Where each arm leaves the drone's body, water must stay out, even under a hose. The arm is a smooth 40 mm tube. It passes through a 47 mm round opening in a 2.5 mm plastic wall, and the opening is split across its middle: its upper half belongs to the body's cover, its lower half to the shell. From this seam the wall leans inward by 3°, both upward and downward.

The seal is on the tube before the two halves close round it. Once closed, the tube may sit 0.5 mm off the opening's centre. The seal must push only lightly on the cover, since a foam strip beside it seals the seam and mustn't be lifted open. Sun, fertiliser and crop chemicals reach it. Four per aircraft, 1,600 a year.

A solid rubber ring squeezed between tube and opening would push the cover up, so gripping and sealing are separated. Outside the wall, a flange with a 38.4 mm bore stretches by 4% on the tube and holds the seal in place. Inside the opening there is only a lip, 2.7 mm thick, over a relief of 43 mm diameter.

The lip is moulded 48.4 mm across, so the 47 mm opening bends it in by 0.7 mm, and by 0.2 mm on the slack side of a tube that sits 0.5 mm off. Closed, it still has (47 − 5.4 − 40)/2 = 0.8 mm to the tube, which takes the 0.5 mm of misalignment without jamming.

The flange is 53 mm in diameter and covers the opening's edge by 3 mm. It meets the wall at the seam; at the opening's top and bottom the leaning wall lies 23.5 × tan 3° = 1.2 mm behind it. The lip is 7 mm long, so there too it spans the whole wall, which ends 1.2 + 2.5 = 3.7 mm behind the flange. The flange's outer corner is well rounded. EPDM stands sun and watery chemicals, and the undercut-free section leaves a simple pressed mould.

CAD program (FreeCAD, mm):

```python
"""Arm seal."""

import math

import FreeCAD as App
import Part
from FreeCAD import Vector

LEAD_IN = 0.5  # chamfer
ARM_HOLE = 47
SEAL_D, SEAL_FLANGE, SEAL_NECK, SEAL_SQUEEZE, SEAL_BORE = 53, 6, 7, 1.4, 38.4
SEAL_RELIEF_D, SEAL_RELIEF_DEPTH, SEAL_RELIEF_ROUND = 43, 9, 1  # the neck is a lip of 50 Shore A that stands clear of the tube and yields to the shells


def line(*points):
    """A run of straight lines through (radius, z) points."""
    return Part.makePolygon([Vector(r, 0, z) for r, z in points])


def corner(r, z, radius):
    """A quarter round in place of the upper outer corner at (r, z)."""
    middle = radius * (1 - math.sqrt(0.5))
    return Part.Arc(
        Vector(r, 0, z - radius),
        Vector(r - middle, 0, z - middle),
        Vector(r - radius, 0, z),
    ).toShape()


neck, flange = (ARM_HOLE + SEAL_SQUEEZE) / 2, SEAL_D / 2
bore, relief = SEAL_BORE / 2, SEAL_RELIEF_D / 2
relief_top = SEAL_RELIEF_DEPTH - SEAL_NECK
flange_round = SEAL_FLANGE - 1.5

section = Part.Wire([
    line((relief, relief_top - SEAL_RELIEF_ROUND), (relief, -SEAL_NECK), (neck, -SEAL_NECK), (neck, 0), (flange, 0), (flange, SEAL_FLANGE - flange_round)),
    corner(flange, SEAL_FLANGE, flange_round),
    line((flange - flange_round, SEAL_FLANGE), (bore, SEAL_FLANGE), (bore, relief_top + LEAD_IN), (bore + LEAD_IN, relief_top), (relief - SEAL_RELIEF_ROUND, relief_top)),
    corner(relief, relief_top, SEAL_RELIEF_ROUND),
])
seal = Part.Face(section).revolve(Vector(0, 0, 0), Vector(0, 0, 1), 360)

result = seal
Part.show(result)
```
